Needed: the board that closes a cabinet 950 mm wide and 485 deep. Take the case's front edge as zero, with distances to the rear positive.

- Two rails, 25 mm thick, lie under it. Their screws, 4 × 40, come up at 45 and 431 mm, and at ±125 and ±375 mm from the centre line.
- The closed doors stand from -3 to -35 mm, with their upper edges 2 mm below this board. From above, the gap behind them should be covered, and the board may not pass the doors' front.
- Strips of solid oak, 5 mm thick, will finish all four edges. With them on, the sides and rear end flush with the case.
- No load beyond its own weight is specified.
- The upper face is seen and must be oak, without any fixings. Rooms vary between 35 and 65% humidity.
- Make 300 a year.

The two rows of screws are 386 mm apart. Solid oak would try to move more than 5 mm between them over a year, so this is oak-veneered plywood.

The board measures 940 × 491 mm. With the strips on, it becomes 950 × 501 and reaches 16 mm forward. That covers the 3 mm gap and stops 19 mm short of the doors' front.

Through a 25 mm rail, the screws bite 15 mm. A thickness of 20 mm leaves 5 mm above their tips, and the pilot holes stop 4 mm below the show face. Eight holes, 2.8 mm wide, are drilled from below. The board is otherwise plain, drilled and cut out on the router.

The model, in OpenSCAD:

```openscad
// Top.

$fn = 96;

WIDTH = 950;
DEPTH = 485;
TOP_T = 20;
TOP_OVERHANG = 16;
LIPPING = 5;
SHELF_T = 25;
RAIL_W = 90;
BACK_T = 9;
TOP_SCREW = [4, 40];
SCREW_ROW = [-375, -125, 125, 375];
PILOT = [[2.9, 2], [3, 2], [3.5, 2.5], [4, 2.8], [4.2, 3]];  // drill for each screw
TIP_ROOM = 1;
SHELF_REAR = DEPTH - BACK_T;
TOP_SCREWS = [for (x = [RAIL_W / 2, SHELF_REAR - RAIL_W / 2], y = SCREW_ROW) [x, y]];
eps = 0.01;

// Pilot holes for screws that first pass through a piece of this grip.
module pilot(points, screw, grip) {
    for (p = points)
        translate([p[0], p[1], -eps])
            cylinder(d = lookup(screw[0], PILOT), h = screw[1] - grip + TIP_ROOM + eps);
}

module top() {
    difference() {
        translate([LIPPING - TOP_OVERHANG, -(WIDTH - 2 * LIPPING) / 2, 0])
            cube([
                DEPTH + TOP_OVERHANG - 2 * LIPPING,
                WIDTH - 2 * LIPPING,
                TOP_T
            ]);
        pilot(TOP_SCREWS, TOP_SCREW, SHELF_T);
    }
}

top();
```
